Every track wheel of a pool robot gets an outer cover that hides the axle screw and stops the track from walking off sideways. There are four per robot, 80,000 a year. Heights are from the wheel's outer rim face, outward positive. The rim face is solid from 68.9 to 70.9 mm radius and carries teeth out to 73.7 mm. The track's inner teeth reach in to 71.5 mm radius and end 1 mm below the rim face; its belt has an inner radius of 74 mm and stands 3 mm proud.

Axle screw and washer rise to 4.6 mm within 9 mm radius. The wheel has four inward-facing lips, 90° apart and 15 mm wide, with inner faces at 66.3 mm radius and undersides 11 mm below the rim face. Each lip runs into a cheek on either side; the two cheeks stand about 14 mm apart, end 1 mm below the rim face and keep a hook from sliding off sideways. A fixed side panel begins at 75 mm radius. The cover turns at 23 rpm, scrapes along pool walls, and must come off for service with a flat blade.

The track has to be stopped right at its teeth. A skirt from 70.5 to 73.7 mm radius therefore stands on the rim, overlaps the teeth and stays 0.3 mm inside the belt. The cover's face is 72.5 mm in radius, 2.5 mm short of the side panel; the skirt clears it by 1.3 mm.

Its face is a shallow dome 11 mm above the rim, which clears the axle screw. Five petals and five narrow recesses are sunk into it. The inside follows them, so the wall stays near 2.2 mm within a thicker outer ring.

Four hooks about 12 mm wide snap under the wheel's lips by about 1 mm. Each is some 2.2 mm thick and 15 mm long, so the strain is 1.5 × 2.2 × 1 / 15² = 1.5%, which ASA bears at a rounded root. A sharp outer root, on the side that is stretched, can double the strain to about 3%, close to yield, and crack the hook; a 1 mm radius therefore leads each hook into the cover's ring. The barbs slope both ways, so a blade can prise the cover off.

ASA also stands sun and chlorine. The skirt is notched outside each hook, so that small slides can form the barbs.

The model, in build123d:

```python
"""Wheel cover. z runs outward along the axle from the robot's middle; the wheel's rim face, from which the brief measures, is at z = 183."""

import math
from build123d import *

SUB = Mode.SUBTRACT
DRAFT = 1
BELT_R = 74
RIM_X = 183
RIM_R = 68.5
HOOK_R, HOOK_W, HOOK_X, HOOK_BARB, HOOK_FILLET = 66.3, 12, 172, 0.7, 1
SKIRT_NOTCH = HOOK_W + 4
COVER_R, COVER_X, COVER_EDGE_X, COVER_TOP_X, COVER_T = 72.5, 186.2, 189, 194, 2.2
PETALS, PETAL_FLOOR_X, SLIT_FLOOR_X = 5, 188.8, 190.6
PETAL_RIM = [(11, 0), (18, 6), (32, 15), (45, 19), (57, 16), (61, 8), (62, 0)]
PETAL_FLOOR = [(28, 0), (30, 6), (36, 11), (45, 14), (53, 12), (57, 6), (58, 0)]
SLIT_RIM = [(19, -1.5), (58, -7), (60, 0), (58, 7), (19, 1.5)]
SLIT_FLOOR = [(30, -0.8), (55, -4), (56.5, 0), (55, 4), (30, 0.8)]


def between(*outlines):
    """A solid with straight flanks from each outline to the next."""
    return Solid.make_loft([o.faces()[0].outer_wire() if o.faces() else o for o in outlines], ruled=True)


def rounded_outline(length, width, radius, at, grow=0):
    with BuildSketch(Plane(at)) as outline:
        RectangleRounded(length + 2 * grow, width + 2 * grow, radius + grow)
    return outline.sketch


def drafted(length, width, radius, at, height, draft=DRAFT, grow=0):
    """A round-cornered block that narrows from its face at `at`, upward or downward."""
    far = Vector(at) + Vector(0, 0, height)
    return between(rounded_outline(length, width, radius, at, grow), rounded_outline(length, width, radius, far, grow - abs(height) * math.tan(math.radians(draft))))


def corners(points):
    return Wire.make_polygon([Vector(p) for p in points])


def cover_dome(drop):
    """The cover's face, or the inside of it so much lower."""
    with BuildSketch(Plane.XZ) as section:
        with BuildLine():
            r, top = COVER_R - 2.4 * drop, COVER_TOP_X - drop
            ThreePointArc((0, top), (32, top - 0.55), (r - 9 + 2 * drop, top - 2.2))
            if drop:
                Polyline((r - 9 + 2 * drop, top - 2.2), (HOOK_R - 2.1, COVER_X + 2), (HOOK_R - 2, COVER_X - 1), (0, COVER_X - 1), (0, top))
            else:
                ThreePointArc((r - 9, top - 2.2), (r - 4, top - 3), (r - 0.1, COVER_EDGE_X))
                Polyline((r - 0.1, COVER_EDGE_X), (r, COVER_X), (0, COVER_X), (0, top))
        make_face()
    return Solid.revolve(section.sketch.face(), 360, Axis.Z)


def cover_recesses(grow):
    """Five petals and five narrow recesses, or what backs them inside."""
    def petal(half, z, out):
        points = half + [(u, -v) for u, v in half[-2:0:-1]]
        return Wire(Edge.make_spline([Vector(44 + (u - 44) * (1 + out / 22), v * (1 + out / 16), z) for u, v in points], periodic=True, parameters=list(range(len(points) + 1))))
    top = COVER_TOP_X + 0.2 - 0.5 * grow
    big = between(petal(PETAL_FLOOR, PETAL_FLOOR_X - grow, 0.5 * grow), petal(PETAL_RIM, top, 0.9 * grow))
    slit = between(*(corners([(u + math.copysign(0.6 * grow, u - 40), v + math.copysign(0.7 * grow, v) * bool(v), z) for u, v in points]) for points, z in ((SLIT_FLOOR, SLIT_FLOOR_X - grow), (SLIT_RIM, top))))
    return [big.rotate(Axis.Z, 72 * k) for k in range(PETALS)] + [slit.rotate(Axis.Z, 36 + 72 * k) for k in range(PETALS)]


with BuildPart() as cover:
    add(cover_dome(0))
    add(cover_dome(COVER_T).cut(*cover_recesses(COVER_T)), mode=SUB)
    add(cover_recesses(0), mode=SUB)
    with BuildSketch(Plane.XY.offset(COVER_X)):  # the skirt rests on the wheel's rim and keeps the track's teeth on it
        Circle(BELT_R - 0.3)
        Circle(RIM_R + 2, mode=SUB)
        with PolarLocations(COVER_R, 4):
            Rectangle(8, SKIRT_NOTCH, mode=SUB)
    extrude(amount=RIM_X + 0.1 - COVER_X)
    for k in range(4):  # snap hooks, sloped both ways so that a blade prises the cover off
        barb = HOOK_R + 0.3 + HOOK_BARB
        side = [(HOOK_R - 2.6, COVER_X + 3), (HOOK_R - 2.2, HOOK_X - 5), (HOOK_R - 0.9, HOOK_X - 5), (barb, HOOK_X - 1.4), (barb, HOOK_X - 0.6), (HOOK_R - 0.3, HOOK_X + 0.15), (HOOK_R - 0.3, COVER_X), (HOOK_R + 1.7, COVER_X), (HOOK_R + 1.7, COVER_X + 3)]
        profile = Face(corners([(u, -HOOK_W, z) for u, z in side]))
        root = profile.vertices().sort_by_distance((HOOK_R - 0.3, -HOOK_W, COVER_X))[0]  # stretched as the hook snaps in, so it is rounded
        hook = Solid.extrude(profile.fillet_2d(HOOK_FILLET, [root]), (0, 2 * HOOK_W, 0)) & drafted(20, HOOK_W + 0.4, 1, (HOOK_R, 0, COVER_X + 3), HOOK_X - COVER_X - 9)
        add(hook.rotate(Axis.Z, 90 * k))

result = cover.part
```
